The leads of two limit switches meet in a small junction socket at the right end of the switch bar. The socket needs a mount that hangs it below the bar, so that the bar's top stays free for the switches.

The datum is the centre of the bar's end face, which is 28 mm wide and 12 mm high. It has two M3 threads, 7 mm deep, 7 mm either side of the centre. The socket is 28 mm wide, 18 mm high and 14 mm long, and has the same two threads at mid-height in its end face. Leads enter the socket at its two sides, which must stay open. Below the bar there is free room down to the bench, 68 mm under the datum.

Allow for a 20 N pull on a lead. Dry laboratory air; one a year.

Both thread pairs can face the same way, so one flat plate across the two end faces is enough, with no bend. The socket then hangs back under the bar, and its sides stay open for the leads.

The lower pair of holes is 16 mm below the upper. That puts the socket's top 7 mm below the datum, 1 mm clear of the bar's underside. The plate is 28 mm wide like its neighbours and 31 mm high, from the bar's top edge to the socket's lower edge, with 2 mm corner radii.

It is laser cut from 2 mm stainless sheet and needs no coating. A pull of 20 N at the socket bends it with 20 x 16 = 320 Nmm. Across the upper holes that gives 320 / 14 = 23 MPa. M3 x 8 screws reach 6 mm into the 7 mm threads. The holes are 3.4 mm.

The model, in CadQuery:

```python
"""Socket plate. The origin is the centre of the bar's end face; y points up and z away from the bar."""

import cadquery as cq

CLEARANCE = {2: 2.4, 3: 3.4, 4: 4.5, 5: 5.5, 6: 6.6, 8: 9}
BAR_W = 28
BAR_T = 12
SOCKET_PLATE_H = 31
SOCKET_PLATE_T = 2
SOCKET_SCREW_Y = 7
SOCKET_DROP = 16

plate = (
    cq.Workplane("XY")
    .box(BAR_W, SOCKET_PLATE_H, SOCKET_PLATE_T, centered=(True, True, False))
    .translate((0, (BAR_T - SOCKET_PLATE_H) / 2, 0))
    .edges("|Z")
    .fillet(2)
    .faces(">Z")
    .workplane(origin=(0, 0, SOCKET_PLATE_T))
    .pushPoints([(x, y) for x in (-SOCKET_SCREW_Y, SOCKET_SCREW_Y) for y in (0, -SOCKET_DROP)])
    .hole(CLEARANCE[3])
)

result = plate
```
